- What it does: ends the swing of a robot's turret by striking a rubber-like buffer.
- It is fixed in the turret's 25 mm steel floor, 130 mm from the turning axis, in a hole made to suit. It points down.
- Two buffers, 56 mm across, stand on the fixed plate below at the same radius, 142.4° to either side of the middle position. They reach from 52 to 12 mm below the floor's underside; the plate's face is at 52 mm.
- Each buffer sits on a 30 mm steel post. A steel washer screwed to the post's top, 44 mm across and 6 mm thick, holds it down and reaches from 12 to 6 mm below the floor's underside.
- The turret must turn freely 120° each way.
- Worst blow: 165 J at full speed and reach, taken in 8 mm of squeeze, so about 41 kN.
- The floor's top must stay flat. 50 are needed a year.

Bending at the floor's underside sets the diameter. The 41 kN act about 32 mm below it, which makes 1.31 kN m. At 36 mm the section modulus is 4,580 mm³ and the stress about 285 MPa, within what S355 bears. A 32 mm pin would see 408 MPa, above its yield point.

A thicker pin meets the buffers sooner. At 36 mm, contact comes when the centres are 46 mm apart, at 122°, so the 120° stay free.

The 8 mm of squeeze need a smaller washer on the buffers. The pin would strike one of 44 mm when the centres are 40 mm apart, after 6 mm. By then the buffer has taken only about 93 of the 165 J, and the rest would land steel on steel, so the 41 kN and 285 MPa would not hold. Another pin diameter would not help, as the washer's edge lies 6 mm inside the rubber's. The buffers' designer is therefore asked for washers 36 mm across and still 6 mm thick. That leaves 2 mm between pin and washer at full squeeze, and the washer still overlaps the rubber by 3 mm all round. They must be a piece of their own, because the 44 mm washer also holds parts on the robot's shafts, where it has to stay. As drawn, with 44 mm washers, the stop misses its 8 mm of squeeze by 2 mm, so the smaller ones must be on the buffers before the robot runs.

The pin is 69 mm long. It ends 4 mm above the fixed plate and covers the buffer almost to its foot. At the top it stops 4 mm below the floor's surface, which leaves room for a weld that does not stand proud.

It is plain bright bar, faced, with 1 mm chamfers.

CAD program (FreeCAD, mm):

```python
"""Waist stop pin."""

import FreeCAD as App
import Part
from FreeCAD import Vector

TOP_Z = 436
TOP_T = 20
PEDESTAL_TOP = TOP_Z + TOP_T
RING_H = 56
RING_SEAT = 2
RING_Z = PEDESTAL_TOP - RING_SEAT
FLOOR_Z = RING_Z + RING_H - RING_SEAT
FLOOR_T = 25
WAIST_PIN_D = 36

z0 = PEDESTAL_TOP + 4 - FLOOR_Z
pin = Part.makeCylinder(WAIST_PIN_D / 2, FLOOR_T - 4 - z0, Vector(0, 0, z0))
pin = pin.makeChamfer(1, [e for e in pin.Edges if isinstance(e.Curve, Part.Circle)])

result = pin
Part.show(result)
```
